A rover's antenna mast, a carbon tube of 38 mm outside and 35 mm inside diameter, needs a support for its lower end, which stands 40 mm above the chassis floor; a clamp on the deck holds the tube 132 mm above that floor. The support is fixed from below by two M4 screws, 24 mm apart across the rover, through the 2 mm floor, carries the mast's weight of about 0.7 kg, and takes some 130 N sideways at 60 mm height when the rover jolts. Two cables, 5 and 3 mm thick, come from the front about 22 mm above the floor and go up inside the tube; two supports are needed a year.

The tube has to be centred, carried and left open for cables, so the foot is a hollow stepped plug. A 38 mm base, 40 mm high, takes the tube's end on its shoulder. A 34.7 mm spigot reaches 40 mm up inside, with 0.3 mm of play so that the mast can be lifted out.

The sideways push makes 130 × 0.06 = 7.8 N m at the floor. Tipping sideways over the base's chamfered edge, 6 and 30 mm from the screws, it pulls the farther one with about 250 N. Threaded inserts carry that in nylon; threads cut in it would wear.

The bore is 26 mm wide, but narrows to 14 mm over the lowest 11 mm to leave material round the inserts. A 14 mm side hole lets the cables in from the front. Sintered PA12 gives bore, side hole and step in one piece with no tooling.

The model, in build123d:

```python
"""Mast foot."""

from build123d import *

X = Vector(1, 0, 0)
Z = Vector(0, 0, 1)
BOTH = (-1, 1)
EDGE = 0.4
INSERT_LENGTH = {3: 6, 4: 8, 8: 6}
FRAME_Z = 215
MAST = 38
MAST_BORE = 35
MAST_FROM = 255
MAST_FOOT_SCREWS = [Vector(0, b * 12, 0) for b in BOTH]


def facing(at, way, along=None):
    """A place whose z points along way."""
    return Location(Plane(Vector(at), x_dir=along, z_dir=way))


def boss(d, spots, way, length, mode=Mode.ADD):
    with Locations(*[facing(spot, way) for spot in (spots if isinstance(spots, list) else [spots])]):
        Cylinder(d / 2, length, align=(Align.CENTER, Align.CENTER, Align.MIN), mode=mode)


def hole(d, spots, way, depth):
    boss(d, spots, way, depth, Mode.SUBTRACT)


def insert_hole(d, spots, way, extra=2):
    hole(d + 1, spots, way, INSERT_LENGTH[d] + extra)


def outline(plane, points, radius=0):
    with BuildSketch(plane) as sketch:
        Polygon(*points, align=None)
        if radius:
            fillet(sketch.vertices(), radius)
    return sketch.sketch


def turned(outside, inside=(), edge=EDGE):
    """Revolves steps about z, each (diameter, from, to) or (diameter, from, to, end diameter), in rising z; square outer corners get a lead-in."""
    def run(steps):
        return [Vector(d / 2, z) for step in steps for d, z in ((step[0], step[1]), (step[-1] if len(step) > 3 else step[0], step[2]))]
    points = run(outside) + run(inside or [(0, outside[0][1], outside[-1][2])])[::-1]
    points = [p for p, q in zip(points, points[1:] + points[:1]) if (p - q).length > 1e-6]
    profile = []
    for before, p, after in zip(points[-1:] + points, points, points[1:] + points[:1]):
        a, b = p - before, after - p
        if edge and p.X > 0 and a.cross(b).Z > 0 and abs(a.dot(b)) < 1e-6 and min(a.length, b.length) > 2.4 * edge:
            profile += [p - a.normalized() * edge, p + b.normalized() * edge]
        else:
            profile.append(p)
    revolve(outline(Plane.XZ, [(p.X, p.Y) for p in profile]), Axis.Z)


shoulder = MAST_FROM - FRAME_Z
with BuildPart() as foot:
    turned([(MAST, 0, shoulder), (MAST_BORE - 0.3, shoulder, shoulder + 40)], [(14, 0, 11), (26, 11, shoulder + 40)], edge=1)
    hole(14, (0, 0, 22), X, MAST)  # cables
    insert_hole(4, MAST_FOOT_SCREWS, Z, 0.5)

result = foot.part
```
